We need 2,400 a year of a pin that pulls an end plate tight against a beam, worked from the beam's side.

Datum: the beam's end face, depth measured into the beam. In front of it is the plate, 15 thick, with an M8 thread right through; the pin must not stand out beyond it. Behind it is a bore 11 across and 42 deep. At a depth of 27.5 a barrel crosses the bore. It has an eye 10.5 wide for the pin and an M10 set screw square to it, with a 90° cone point ending in a 2 mm flat. Driving that screw in must draw the pin deeper with 2.3 kN, and it will be undone and tightened again at repairs.

The pin goes into the plate first, by hand tool from the beam's side, and must end up facing the set screw wherever its thread happens to start.

The cone can only pull if it meets the pin off centre. I cut a 90° seat, 3.5 deep, 25.9 from the shoulder. The pin is screwed home, then backed off by less than a turn until the seat faces the screw. With a pitch of 1.25, the seat then lies 0.35 to 1.6 short of the cone, so the cone always bears on the flank away from the plate and draws the pin in. A 4 mm pilot hole, 5.5 deep, gives the cone's tip room.

The shank is 10 mm bright bar, 38 long, used as it comes; it passes the 10.5 eye. The thread end is 14 long, with a 6.2 relief at the shoulder. That neck is the weakest section: 2,300 N on 30 mm² is 76 MPa in direct pull, and the off-centre push adds bending.

The point load on the seat is what wears, so the steel is 42CrMo4 with the seat induction hardened. A screwdriver slot in the far end turns the pin, and 1 mm chamfers help it find the eye.

The model, in CadQuery:

```python
"""Connector stud. The thread points to +z from the shoulder at z = 0, and the hardened seat for the cone faces +y."""

from math import radians, tan
import cadquery as cq

DRILL_POINT = 140
BARREL_INSET = 27.5
DRIVER_SLOT_W, DRIVER_SLOT_DEPTH = 1.6, 1.5
STUD_D, STUD_L = 10, 38
STUD_THREAD, STUD_THREAD_L = 8, 14
STUD_RELIEF_D, STUD_RELIEF_L, STUD_CHAMFER = 6.2, 2.5, 1
STUD_BACK_OFF = 0.6  # screwed home, then back by under a turn until its seat faces out
STUD_DRAW = 1  # the seat lies this much short of the cone, which wedges it in
STUD_SEAT, STUD_SEAT_DEPTH = BARREL_INSET - STUD_DRAW - STUD_BACK_OFF, 5.5  # 90 degrees like the cone
STUD_PILOT_D = 4


def point_length(d):
    return d / 2 / tan(radians(DRILL_POINT / 2))


pilot, deep = STUD_PILOT_D / 2, STUD_SEAT_DEPTH
stud = (
    cq.Workplane("XY")
    .circle(STUD_D / 2)
    .extrude(-STUD_L)
    .faces(">Z")
    .workplane()
    .circle(STUD_RELIEF_D / 2)
    .extrude(STUD_RELIEF_L)
    .faces(">Z")
    .workplane()
    .circle(STUD_THREAD / 2)
    .extrude(STUD_THREAD_L - STUD_RELIEF_L)
    .faces("<Z or >Z")
    .edges()
    .chamfer(STUD_CHAMFER)
)
seat = (
    cq.Workplane("XY", origin=(0, STUD_D / 2, -STUD_SEAT))
    .polyline([(0, 0), (0, -deep - point_length(STUD_PILOT_D)), (pilot, -deep), (pilot, pilot - deep), (deep, 0)])
    .close()
    .revolve(360, (0, 0, 0), (0, 1, 0))
)
driver_slot = (
    cq.Workplane("XY", origin=(0, 0, -STUD_L))
    .rect(2 * STUD_D, DRIVER_SLOT_W)
    .extrude(DRIVER_SLOT_DEPTH)
)

result = stud.cut(seat).cut(driver_slot)
```
